The movement of a dial vacuum gauge runs between two plates. This is the rear one; it also carries the dial and ties the movement to the socket.

Positions in mm from the pointer's axis, seen from the dial:

- **Socket:** ledge 21.8 wide, y = -48 to -26, M3 threads at (0, -31) and (0, -42).
- **Pivots:** nickel silver, 1.95 mm diameter, 1.5 long, at (0, 0) and (26.58, -18.61). Gears mesh between them.
- **Spacers to the front plate:** 3 mm ends at (-8.6, 6.02) and (22, -30).
- **Dial supports:** 4.4 mm ends at (±15.5, -41.5).
- **Leads:** a 4.1 mm bundle comes round the left edge near (-20, -6) and is held at (-18.5, -24) by a 2.5 mm cable tie.
- **Room:** on the left, a tube curves at 51 mm radius about (-9, 0).
- **Loads:** under 1 N on the pivots; once, 40 N backward at (0, 0) when the pointer is pushed on.
- **Life:** ten years at -60 to +60 °C; 10,000 a year.

Everything that must line up with the gears sits in one flat plate, so one die sets all the positions. It is blanked from 1.5 mm brass C260, which is a good bearing for small pivots and needs no bushes.

The two pivot holes are reamed to 2 mm after blanking. That leaves 0.05 mm of play and keeps the centre distance at 32.45 mm. Spacers and dial supports get holes 0.1 mm over their ends, to be staked; the socket screws get 3.4 mm.

Pushing the pointer on is the hardest load. The pointer's axis lies 26 mm above the ledge, so 40 x 26 = 1,040 N·mm. If only the 21.8 mm above the ledge carried it, the stress would be 1,040 / (21.8 x 1.5² / 6) = 127 MPa at the ledge's edge. The 18 mm opening narrows that strip to 13.4 mm at y = -21, where the stress would be 40 x 21 / (13.4 x 1.5² / 6) = 167 MPa. Rolled brass strip takes that too.

The left edge slants inward toward the top, where the leads come round. Lower down, a 2 x 4 mm slot lies 5 mm inside the edge, and the cable tie loops through it. There is also an 18 mm opening beside the pinion.

The model, in OpenSCAD:

```openscad
// Rear plate.

$fn = 96;

SOCKET_SCREWS = [[0, -31], [0, -42]];
MODULE = 0.3;
PINION_TEETH = 18;
SECTOR_TEETH = 198;
MESH_PLAY = 0.05;
PLATE_T = 1.5;
ARBOR_ANGLE = -35;
PIVOT_D = 2;
ARBOR_AT = polar(MODULE * (PINION_TEETH + SECTOR_TEETH) / 2 + MESH_PLAY, ARBOR_ANGLE);
SPIRAL_OUT = 8;
POST_D = 5;
POSTS = [polar(SPIRAL_OUT + POST_D / 2, ARBOR_ANGLE + 180), [22, -30]];
FOOT_Y = -41.5;
FEET = [[-15.5, FOOT_Y], [15.5, FOOT_Y]];
PLATE_TIE = [-18.5, -24];
TIE_SLOT = [for (c = oblong(2.5, 4.5, 4, 0.8)) [PLATE_TIE.x + c.x, PLATE_TIE.y + c.y, c.z]];

// corners: [x, y, radius]
CORNERS = [[-21, -47, 5], [21, -47, 5], [34, -16, 5], [-9, 14, 5], [-16, 4, 4], [-21, -19, 10]];

// holes: [diameter, x, y]
HOLES = [
    [PIVOT_D, 0, 0],
    [PIVOT_D, ARBOR_AT.x, ARBOR_AT.y],
    [18, 10, -16],
    for (p = POSTS) [3.1, p.x, p.y],
    for (p = SOCKET_SCREWS) [3.4, p.x, p.y],
    for (p = FEET) [4.5, p.x, p.y]
];

eps = 0.01;

function polar(r, angle) = [r * cos(angle), r * sin(angle)];

function oblong(x0, x1, width, r) =
    [[x0, -width / 2, r], [x1, -width / 2, r], [x1, width / 2, r], [x0, width / 2, r]];

function xy(c) = [c.x, c.y];
function unit(v) = v / norm(v);

// Points of the arc that rounds corner c between its neighbours a and b.
function corner_arc(a, c, b, steps = 24) =
    let (
        u = unit(xy(a) - xy(c)),
        v = unit(xy(b) - xy(c)),
        angle = acos(u * v),
        centre = xy(c) + unit(u + v) * c.z / sin(angle / 2),
        start = atan2(-u.y, -u.x) - 90
    )
    [for (i = [0 : steps]) centre + polar(c.z, start + (180 - angle) * i / steps)];

// A closed outline through convex, counterclockwise corners [x, y, radius].
module profile(corners) {
    n = len(corners);
    polygon([
        for (i = [0 : n - 1])
            each corner_arc(corners[(i + n - 1) % n], corners[i], corners[(i + 1) % n])
    ]);
}

difference() {
    linear_extrude(PLATE_T)
        profile(CORNERS);

    translate([0, 0, -eps])
        linear_extrude(PLATE_T + 2 * eps) {
            profile(TIE_SLOT);
            for (h = HOLES)
                translate([h[1], h[2]])
                    circle(d = h[0]);
        }
}
```
